Under the hinged lid of a pool robot, a channel must carry the pump's 15 m³/h to the rear grille and shut the debris basket at the same time. Datum: floor under the robot's middle, y to the rear.

- The pump's riser ends at z = 231.9, from y = -60 to -30, 103 mm wide.
- The basket's collar, 183.7 x 115.7 mm about y = 48, ends at z = 232.
- The lid's inside lies near z = 272. Four bosses for 3.5 mm screws end at z = 256, at (±76, 0) and (±80, 70).
- The grille's slots span 106 mm of width, from y = 140 to 169.
- A latch spring, 5.5 mm across, needs a seat at (0, -64, 260).

The lid swings up, and the grille with it, about an axis at y = 176, z = 211. Debris must not escape over the collar. Annual need: 80,000.

Riser, basket and grille lie in one line, so a single tray can serve all three. Two walls about 106 mm apart inside lead straight back from the riser, over the basket, to the slots. The lid itself forms the roof: the walls follow it with a 0.15 mm gap, which saves a cover. The section is about 106 x 37 mm, so the water moves at only 1.1 m/s. Towards the grille the floor rises.

Beside the channel the floor widens to a 204 x 136 mm plate that closes the basket. A skirt 4.5 mm deep goes round the collar with about 0.4 mm at the sides, which holds leaves and coarse grit back without a gasket. How much fine grit passes must be tested. Its front is flared, because there it swings past the collar as the lid opens.

I mould it in ABS with a 2.6 mm floor and walls of about 3 mm. Four hollow posts rise to the lid's bosses and take the screws from below. A small shelf with a peg in front seats the latch spring. Walls and skirt all draw up or down. Under the shelf the steel must draw down, while the front wall leans back by 0.5° on its way up: a plain wall would lock there, with an undercut of 0.2 mm over 25 mm. So the wall has a pad under the shelf, which grows from almost nothing at the floor to 0.5 mm at the shelf, and thus leans forward by nearly 0.6°. It narrows from 16 mm at the floor to the shelf's 14 mm, so that the mould's halves meet on a slope at its sides. No slide is needed.

CAD program (build123d, mm):

```python
"""Lid duct."""

import math
from functools import cache
from build123d import *

WALL = 2.6  # covers and ducts
DRAFT = 0.7
SEAM = 0.15  # gap between two covers; the hull is the pump's suction side, so they close tightly
TAP = {2.9: (2.3, 3.3, 6.6), 3.5: (2.8, 4.0, 7.8), 4.2: (3.4, 4.7, 9.4)}  # thread-forming screw: pilot, clearance hole, boss
CREASE = [(0, -192, 139), (59, -191, 141), (118, -178, 145), (163, -138, 154), (177, -80, 171), (178, -20, 191),
          (174, 38, 211), (165, 94, 225), (135, 146, 234), (77, 179, 236), (0, 188, 235)]  # foot of the ribbed band
RIM = [(0, -178, 213), (54, -175, 214), (105, -160, 217), (143, -123, 223), (155, -74, 230), (153, -20, 240),
       (148, 32, 253), (138, 78, 266), (110, 113, 274), (60, 131, 276), (0, 136, 276)]  # top of the shell
EAVES = [(0, -181, 277), (54, -176, 273), (106, -158, 259), (144, -122, 240), (155, -74, 232)]  # lower edge of the handle cover; the lid follows RIM
BELLY = [0, 0, 0, 0.5, 1, 1.5, 2, 2, 1, 1.5, 2]  # swell of the band
BROW_LEAN = [4, 4, 4, 8, 16, 16, 16, 16, 16, 16, 16]  # inward lean of the hood over BROW_H
BROW_H, HEM_Z = 74, 80
RIBS = 9
BAND_WALL = 3.4
ROOF_MIDDLE = (0, 35, 275)
ROOF_HALFWAY = [281, 279, 275, 271, 269, 268, 271, 274, 277, 277, 277]  # roof height at 0.55 of the way out to each station
EAVES_H = 7.5
LID_GAP = 0.6
POCKET_Z = 260
LATCH_SPRING_Y = -64
DUCT_Z, DUCT_SCREWS, DUCT_POST_Z = 232, [(76, 0), (80, 70)], 256
DUCT_PLAN, DUCT_SKIRT = [(56, -60.2, 3), (58, 176)], 4.5  # the skirt goes round the basket's collar
INLET_Y = 48
PUMP_Y = -98
RISER = (52, 38, 69)  # half width, from y, to y; both y are measured from the pump's axis at PUMP_Y
BASKET_L = 208
BASKET_W = 140
COLLAR = (184, 116)


def shape(points):
    """A sketch from corners (u, v) or (u, v, radius)."""
    corners = [Vector(p[0], p[1]) for p in points]
    ends, edges = [], []
    for k, (p, c) in enumerate(zip(points, corners)):
        a, b = (corners[k - 1] - c).normalized(), (corners[(k + 1) % len(corners)] - c).normalized()
        if len(p) > 2 and p[2]:
            half = math.radians(a.get_angle(b)) / 2
            back = p[2] / math.tan(half)
            edges.append(Edge.make_three_point_arc(c + a * back, c + (a + b).normalized() * (p[2] / math.sin(half) - p[2]), c + b * back))
            ends.append((c + a * back, c + b * back))
        else:
            ends.append((c, c))
    edges += [Edge.make_line(ends[k - 1][1], e[0]) for k, e in enumerate(ends) if (ends[k - 1][1] - e[0]).length > 1e-6]
    return Face(Wire(edges))


def both(half):
    """A symmetric outline from its right half."""
    return [*half, *[(-p[0], *p[1:]) for p in reversed(half) if p[0]]]


def rect(u0, u1, v0, v1, r=0):
    return shape([(u0, v0, r), (u1, v0, r), (u1, v1, r), (u0, v1, r)])


def prism(sketch, axis, start, end, draft=DRAFT):
    """The sketch drawn out along X (sketch in y, z), Y (x, z) or Z (x, y). It narrows toward end by the draft."""
    plane = {"X": Plane.YZ.offset(start), "Y": Plane.XZ.offset(-start), "Z": Plane.XY.offset(start)}[axis]
    way = Vector(*(float(axis == n) for n in "XYZ")) * (end - start)
    solid = Solid.extrude(plane * sketch, way)
    sides = [f for f in solid.faces() if abs(f.normal_at().dot(way.normalized())) < 0.5]
    return solid.draft(sides, Plane(plane.origin, z_dir=way), draft) if draft else solid


def peg(d, axis, start, end, u=0, v=0, draft=DRAFT):
    """A round boss or core pin, d across at start."""
    at = {"X": (start, u, v), "Y": (u, start, v), "Z": (u, v, start)}[axis]
    plane = Plane(at, z_dir=Vector(*(float(axis == n) for n in "XYZ")) * (end - start))
    length = abs(end - start)
    return Solid.make_cone(d / 2, d / 2 - length * math.tan(math.radians(draft)), length, plane) if draft else Solid.make_cylinder(d / 2, length, plane)


def slab(x0, x1, y0, y1, z0, z1):
    return Solid.make_box(abs(x1 - x0), abs(y1 - y0), abs(z1 - z0), Plane((min(x0, x1), min(y0, y1), min(z0, z1))))


def pair(*solids):
    """The solids and their mirror images on the left side."""
    return [*solids, *(s.mirror(Plane.YZ) for s in solids)]


def common(a, b):
    found = a.intersect(b)
    return Compound([s for part in (found if isinstance(found, list) else [found]) for s in part.solids()])


def cut(*solids):
    add(list(solids), mode=Mode.SUBTRACT, clean=False)


def join(*solids):
    add(list(solids), clean=False)


def keep(solid):
    add(solid, mode=Mode.INTERSECT, clean=False)


def outward(k):
    """Level unit normal of the body at station k."""
    before, after = (Vector(*CREASE[abs(i) if i < 11 else 9][:2]) for i in (k - 1, k + 1))
    run = Vector(1, 0) if k == 0 else Vector(-1, 0) if k == 10 else (after - before).normalized()
    return Vector(run.Y, -run.X)


STATIONS = range(len(CREASE))
UP = Vector(0, 0, 1)


def band(t, out=0.0):
    """Stations of the ribbed band, t ribs above the crease and out from its surface. Above RIBS it is the hood."""
    points = []
    for k in STATIONS:
        low, high = (Vector(CREASE[k]), Vector(RIM[k])) if t <= RIBS else (Vector(RIM[k]), Vector(RIM[k]) - outward(k) * BROW_LEAN[k] + UP * BROW_H)
        f, rise = t / RIBS - (t > RIBS), high - low
        normal = (outward(k) * rise.Z - UP * rise.dot(outward(k))).normalized()
        points.append(low + rise * f + normal * (out + 4 * f * (1 - f) * BELLY[k] * (t <= RIBS)))
    return points


def shifted(points, out=0.0, up=0.0, z=None):
    return [p + outward(k) * out + UP * (up if z is None else z - p.Z) for k, p in enumerate(points)]


def roof(s, up=0.0, out=0.0):
    """Stations of the top of lid and handle cover, s of the way from the middle to the edge."""
    middle, points = Vector(ROOF_MIDDLE), []
    for k in STATIONS:
        edge = (Vector(EAVES[k]) if k < len(EAVES) else Vector(RIM[k]) + UP * LID_GAP) + UP * EAVES_H - middle
        cubic = (edge.Z - (ROOF_HALFWAY[k] - middle.Z) / 0.55**2) / 0.45
        rise = ((edge.Z - cubic) * s * s + cubic * s**3) * (s > 0.05)
        points.append(middle + Vector(edge.X, edge.Y) * s + outward(k) * out * s + UP * (rise + up))
    return points


def slopes(points):
    """Tangents of the smooth, closed and symmetric curve through stations."""
    loop = [tuple(p) for p in points] + [(-p.X, p.Y, p.Z) for p in points[-2:0:-1]]
    weights = [(n, -3 * (math.sqrt(3) - 2) ** n) for n in range(1, 10)]
    return [Vector(*(sum(w * (loop[(k + n) % len(loop)][i] - loop[k - n][i]) for n, w in weights) for i in range(3))) for k in STATIONS]


def arcs(points, breaks=(0, 10)):
    """That curve as splines from break to break, on the right and then on the left."""
    ways, flip = slopes(points), lambda v, s: Vector(s * v.X, v.Y, v.Z)
    return [Edge.make_spline([flip(p, s) for p in points[a:b + 1]], [flip(ways[a], s), flip(ways[b], s)], parameters=list(range(b - a + 1)), scale=False) for s in (1, -1) for a, b in zip(breaks, breaks[1:])]


def strips(rows, breaks=(0, 10)):
    rings = [arcs(r, breaks) for r in rows]
    return [Face.make_surface_from_curves(a, b) for low, high in zip(rings, rings[1:]) for a, b in zip(low, high)]


def sewn(faces):
    return Solid(Shell(faces)).fix()


def plug(*rows):
    """A full body through rows of stations; the first and the last are level."""
    return sewn([*strips(rows), Face(Wire(arcs(rows[0]))), Face(Wire(arcs(rows[-1])))])


def dome(up, out=0.0, reach=1.0):
    """The roof as a smooth sheet."""
    rings = [arcs(roof(0.04 + (reach - 0.04) * k / 4, up, out)) for k in range(5)]
    halves = [Shell.make_loft([Wire([r[side]]) for r in rings]) for side in (0, 1)]
    return [Face(Wire(rings[0])), *(f for h in halves for f in h.faces())]


@cache
def under_roof(depth, inset):
    """The room that lies depth under the roof and inset from its edge."""
    edge = roof(1, -depth, -inset)
    foot = shifted(edge, 2, z=HEM_Z)
    return sewn([*dome(-depth, -inset), *strips([edge, shifted(edge, 0.4, -EAVES_H), foot]), Face(Wire(arcs(foot)))])


@cache
def inside_band(depth):
    """All that lies depth or more under the surface of band and hood."""
    rows = [band(t, -depth) for t in (0, 3, 6, RIBS)] + [band(2 * RIBS, -depth)]
    return plug(shifted(rows[0], z=HEM_Z), *rows, shifted(rows[-1], z=370))


def duct_floor(up):
    """All that lies above the duct's floor, which rises to the grille."""
    return prism(shape([(-90, DUCT_Z + up), (140 - up / 4, DUCT_Z + up), (190, DUCT_Z + 22 + up * 1.1), (190, 300), (-90, 300)]), "X", -130, 130, 0)


half, y0, y1 = RISER
inner = [(x - WALL - 0.4, y + (WALL + 0.4) * (k == 0) + 5 * (k == 1), *[v - 2 for v in r]) for k, (x, y, *r) in enumerate(DUCT_PLAN)]
with BuildPart() as duct:
    add(prism(shape(both(DUCT_PLAN)), "Z", DUCT_Z - 1, 285, 0.5))
    keep(duct_floor(0))
    join(prism(rect(-BASKET_L / 2 + 2, BASKET_L / 2 - 2, INLET_Y - BASKET_W / 2 + 2, INLET_Y + BASKET_W / 2 - 2, 8), "Z", DUCT_Z, DUCT_Z + WALL))  # shuts the basket
    x, y = COLLAR[0] / 2 + 0.2, COLLAR[1] / 2 + 0.2  # the skirt is flared in front, where it swings past the collar
    join(prism(rect(-x - 2.2, x + 2.2, INLET_Y - y - 2.6, INLET_Y + y + 2.2, 10), "Z", DUCT_Z + 1, DUCT_Z - DUCT_SKIRT)
         .cut(Solid.make_loft([Plane.XY.offset(DUCT_Z - down) * rect(-x - down / 30, x + down / 30, INLET_Y - y - down / 7, INLET_Y + y + down / 30, 8).outer_wire() for down in (6, -2)], ruled=True)))
    cut(common(prism(shape(both(inner)), "Z", 290, DUCT_Z - 2, 0.5), duct_floor(WALL)))
    cut(slab(-70, 70, -70, 123, 255, 300).cut(under_roof(WALL + 0.2 + SEAM, 3.2)))  # up to the lid
    cut(slab(-70, 70, 124, 200, 225, 300).cut(inside_band(BAND_WALL + 0.3)), slab(-70, 70, 121.5, 200, 272, 300))  # out to the grille
    join(*pair(*(peg(14, "Z", DUCT_Z + 1, DUCT_POST_Z, x, y) for x, y in DUCT_SCREWS)))
    join(prism(rect(-7, 7, LATCH_SPRING_Y - 5, DUCT_PLAN[0][1] + 1.5), "Z", POCKET_Z - WALL, POCKET_Z), peg(4, "Z", POCKET_Z - 1, POCKET_Z + 3, 0, LATCH_SPRING_Y))  # seat of the latch spring
    join(Solid.make_loft([Plane.XY.offset(z) * rect(-w, w, DUCT_PLAN[0][1] - out, DUCT_PLAN[0][1] + 1).outer_wire() for z, w, out in ((DUCT_Z, 8, 0.02), (POCKET_Z - WALL, 7, 0.27))], ruled=True))  # pad under the seat, so that the steel there draws down
    cut(prism(rect(-half + WALL, half - WALL, PUMP_Y + y0 + 4, PUMP_Y + y1 - WALL, 3), "Z", DUCT_Z - 1, DUCT_Z + 4, 0),
        *pair(*(s for x, y in DUCT_SCREWS for s in (peg(9.4, "Z", DUCT_Z - 1, DUCT_POST_Z - WALL, x, y), peg(TAP[3.5][1], "Z", DUCT_POST_Z - 4, DUCT_POST_Z + 1, x, y, 0)))))

result = duct.part
```
